A goods rack that a vehicle lifts from below has a deck framed by rails. This one closes the deck at each end, between two corner posts. Lengths are from its middle.

- Posts: 30 mm slotted profile with 8 mm slots, 760 mm apart inside. The rail butts against them.
- Two lengthwise rails of the same profile butt against its inner face, 175 mm to each side. Each is held by an M8 button-head screw in its end, whose head sits in a slot of this rail and is tightened with a 5 mm key from outside.
- All rails are level, 30 mm high, under a plywood deck.
- The lengthwise rails press down with 320 N each, or 540 and 100 N when the goods stand to one side.
- The rack should be light and bolt together without welding.
- 600 a year.

Since posts and lengthwise rails are slotted 30 mm profile, the same section in 6063-T6 suits this rail: its slot takes the neighbours' screw heads, and all faces come out level. It is bar stock sawn to 760 mm, at about 1.1 kg per metre.

With the goods to one side, the greater bending moment is 86 N m. The section's modulus is about 2,510 mm³, so the stress is 34 N/mm², which this alloy carries easily.

Both ends are tapped M8, 22 mm deep, in the profile's own 6.8 mm core. Button heads on these screws slide into the posts' slots.

Two 7 mm holes go straight through, 175 mm to each side of the middle, so that a 5 mm key reaches the screws of the lengthwise rails. They lie at mid-height, where bending stress is lowest, and are drilled in a jig.

CAD program (FreeCAD, mm):

```python
"""Deck end rail. It runs along z from one end, so that its middle is at z = 380; y is vertical."""

import math
import FreeCAD as App
import Part
from FreeCAD import Vector

PAD_Y = 175
RACK_W = 820
PROFILE = 30
SLOT_W, LIP_T, SLOT_INNER, CORE_HOLE, RAIL_THREAD = 8.2, 2.2, 16.5, 6.8, 22  # slot 8 profile, core for M8
KEYHOLE = 7
X = Vector(1, 0, 0)
SIDES = (1, -1)  # left and right, or front and rear


def disc(d, z0, z1):
    return Part.makeCylinder(d / 2, abs(z1 - z0), Vector(0, 0, min(z0, z1)))


def profile_outline():
    """The corners of a slotted profile of 30 x 30."""
    h, mouth, wide = PROFILE / 2, SLOT_W / 2, SLOT_INNER / 2
    flank = [(mouth, 0), (mouth, LIP_T), (wide, LIP_T), (wide, 4.8), (4, 9)]
    slot = [(-u, v) for u, v in flank] + flank[::-1]
    side = [(-h + 1, 0), *slot, (h - 1, 0)]
    points = []
    for k in range(4):
        c, s = round(math.cos(k * math.pi / 2)), round(math.sin(k * math.pi / 2))
        points += [Vector((h - v) * c - u * s, (h - v) * s + u * c, 0) for u, v in side]
    return points


CROSS_RAIL = RACK_W - 2 * PROFILE
length = CROSS_RAIL
tapped = [0, CROSS_RAIL]
keyholes = [CROSS_RAIL / 2 + s * PAD_Y for s in SIDES]

outline = profile_outline()
bar = Part.Face(Part.makePolygon(outline + outline[:1])).extrude(Vector(0, 0, length))
bar = bar.cut(disc(CORE_HOLE, 0, length))
for z in tapped:
    bar = bar.cut(disc(8, z, z + (-RAIL_THREAD if z else RAIL_THREAD)))
for z in keyholes:
    bar = bar.cut(Part.makeCylinder(KEYHOLE / 2, 2 * PROFILE, Vector(-PROFILE, 0, z), X))

result = bar.removeSplitter()
Part.show(result)
```
